Beside the front seat of a model airboat we want a driver's grab rail and two control levers, for looks only. They don't move anything, but they stand where hands reach when the cover is lifted off, so they will be knocked often and must not snap.

They mount on a flat roof with two blind holes, 2.2 mm across and 2.7 mm deep, 20 mm apart along the boat. Put the datum midway between the holes, on the roof. The seat's side comes within 3.5 mm of the line through the holes, near the top of its back. Nothing limits the height.

The roof must stay watertight, so no further holes. Outdoor use, wet, 0 to 45 °C; 3,000 sets a year.

A stiff plastic lever 2 mm thick could break at its foot. TPE bends over and springs back, so the set is moulded in that.

Grab loop, levers and pegs all grow from one foot bar, 30 mm long and 3 mm thick, and all their axes lie in one plane. The mould can then part along the middle of every bar, with no side pulls.

The loop stands 19 mm high. The levers' knobs, 3.6 mm across, are centred 23 mm above the roof. They reach only 1.8 mm towards the seat, inside the 3.5 mm available.

Two pegs, 2 mm across and 2.4 mm long, go into the roof's blind holes with 0.1 mm of room round them for cement. They need no screw and no further hole.

CAD program (FreeCAD, mm):

```python
"""Dummy controls. The driver's grab loop and two levers on one foot bar."""

import math

import FreeCAD as App
import Part
from FreeCAD import Vector

PEG_L = 2.4
LEG_D = 3
LEVERS_L = 30
LEVERS_PEGS = 20
LEVER_D = 2
LEVER_KNOB_D = 3.6
LEVER_H = 23
GRAB_H, GRAB_R = 18, 4
SIDES = (-1, 1)


def rod(a, b, d):
    """A round bar from a to b."""
    way = Vector(*b) - Vector(*a)
    return Part.makeCylinder(d / 2, way.Length, Vector(*a), way)


def rounded_path(points, radius):
    """An open wire through the points, with its inner corners rounded."""
    edges = []
    start = points[0]
    for before, corner, after in zip(points, points[1:], points[2:]):
        u = (before - corner).normalize()
        v = (after - corner).normalize()
        half = u.getAngle(v) / 2
        setback = radius / math.tan(half)
        arc_start = corner + u * setback
        arc_mid = corner + (u + v).normalize() * (radius / math.sin(half) - radius)
        arc_end = corner + v * setback
        edges.append(Part.LineSegment(start, arc_start).toShape())
        edges.append(Part.Arc(arc_start, arc_mid, arc_end).toShape())
        start = arc_end
    edges.append(Part.LineSegment(start, points[-1]).toShape())
    return Part.Wire(edges)


bar_z, aft = LEG_D / 2, LEVERS_L / 2 - 2
bar = rod((0, -LEVERS_L / 2, bar_z), (0, LEVERS_L / 2, bar_z), LEG_D)

corners = [Vector(0, y, z) for y, z in ((aft, bar_z), (aft - 1, GRAB_H), (1, GRAB_H), (-4, bar_z))]
loop = rounded_path(corners, GRAB_R)
profile = Part.Wire(Part.Circle(corners[0], corners[1] - corners[0], LEVER_D / 2).toShape())
parts = [loop.makePipeShell([profile], True, False)]

for foot, knob in ((-7, -7), (-10.5, -14)):
    parts.append(rod((0, foot, bar_z), (0, knob, LEVER_H), LEVER_D))
    parts.append(Part.makeSphere(LEVER_KNOB_D / 2, Vector(0, knob, LEVER_H)))
for end in SIDES:
    parts.append(rod((0, end * LEVERS_PEGS / 2, bar_z / 2), (0, end * LEVERS_PEGS / 2, -PEG_L), LEVER_D))

result = bar.multiFuse(parts).removeSplitter()
Part.show(result)
```
